- Clamps a copper cable of 6 to 35 mm² against the rear of a flat conductor when its screw is tightened to 2 Nm.
- Sizes in mm from the conductor's rear face.
- Conductor: 10.4 wide, 2.5 thick, fixed.
- Screw: M5 x 16, turning in place. Its end stands on the conductor's front; its head begins 18.5 forward. Turning it must draw this part forward.
- Cable mouth: 10.4 wide, from 9.6 to 0.3 behind the conductor.
- Pocket: 16.2 wide, 12.7 long along the cable, from 12.1 behind to 20.4 in front.
- The next pole's clamp sits 23.5 to the side. Both are live and need 5.5 of air between them.
- Dry cabinet, retightened in service. Six per switch, 300,000 a year.

The clamp has to close from a 35 mm² cable down to 6 mm² and carry 2 Nm / (0.2 x 5 mm) = 2 kN. I fold it from a 12 mm wide, 2.5 mm thick steel strip in a progressive die.

- **Closed by its thread:** the strip's two ends lap over each other, and the M5 thread runs through both. That gives 5 mm, or six turns, against three in a single layer. The screw also stops the loop from unfolding.
- **Width:** 11 mm inside clears the conductor by 0.3 mm a side. At 16 mm outside, 7.5 mm of air is left to the next pole.
- **Height:** the opening shuts from 9.6 to 0.5 mm, with 1.3 mm left under the screw's head.
- **Hardness:** the floor spans 13.5 mm between the side walls. With stiff corners it sees 2000 x 13.5 / 8 / 12.5 = 270 MPa, and with yielding ones up to twice that. Soft DC01 would bend, so the cage needs case hardening before it is zinc plated.

The part in OpenSCAD (millimetres):

```openscad
// Terminal cage. The thread runs through both lapped ends and locks them
// Origin at the middle of the floor's rear face, 12.1 behind the conductor's rear face when fully open; y along the cable, z forward

$fn = 96;

terminal_d = 5;
cage_w = 16;
cage_h = 17.6;
cage_l = 12;
cage_t = 2.5;
cage_r = 1.25;
cage_x = (cage_w - cage_t) / 2;
cage_lap = cage_h - cage_t / 2;
cage_top = cage_lap + cage_t + 0.05;
cage_line = [
    [cage_x - cage_t, cage_lap],
    [-cage_x, cage_lap],
    [-cage_x, cage_t / 2],
    [cage_x, cage_t / 2],
    [cage_x, cage_top],
    [-cage_x, cage_top]
];

// Direction of the line's segment i
function along(line, i) = (line[i + 1] - line[i]) / norm(line[i + 1] - line[i]);

// The line moved outwards by d, with its square left turns rounded about radius r
function side(line, r, d) = let (last = len(line) - 1) [
    line[0] - d * along(line, 1),
    for (i = [1 : last - 1])
        let (u = along(line, i - 1), v = along(line, i), centre = line[i] + r * (v - u))
            for (k = [0 : $fn / 4])
                let (a = 360 * k / $fn)
                    centre + (r + d) * (u * sin(a) - v * cos(a)),
    line[last] + d * along(line, last - 2)
];

// A strip bent along its middle line.
module strip(line, thickness, radius, width) {
    outer = side(line, radius + thickness / 2, thickness / 2);
    inner = side(line, radius + thickness / 2, -thickness / 2);
    linear_extrude(width, center = true)
        polygon(concat(outer, [for (i = [len(inner) - 1 : -1 : 0]) inner[i]]));
}

difference() {
    rotate([90, 0, 0])
        strip(cage_line, cage_t, cage_r, cage_l);
    translate([0, 0, cage_h])
        cylinder(d = terminal_d, h = 3 * cage_t, center = true);
}
```
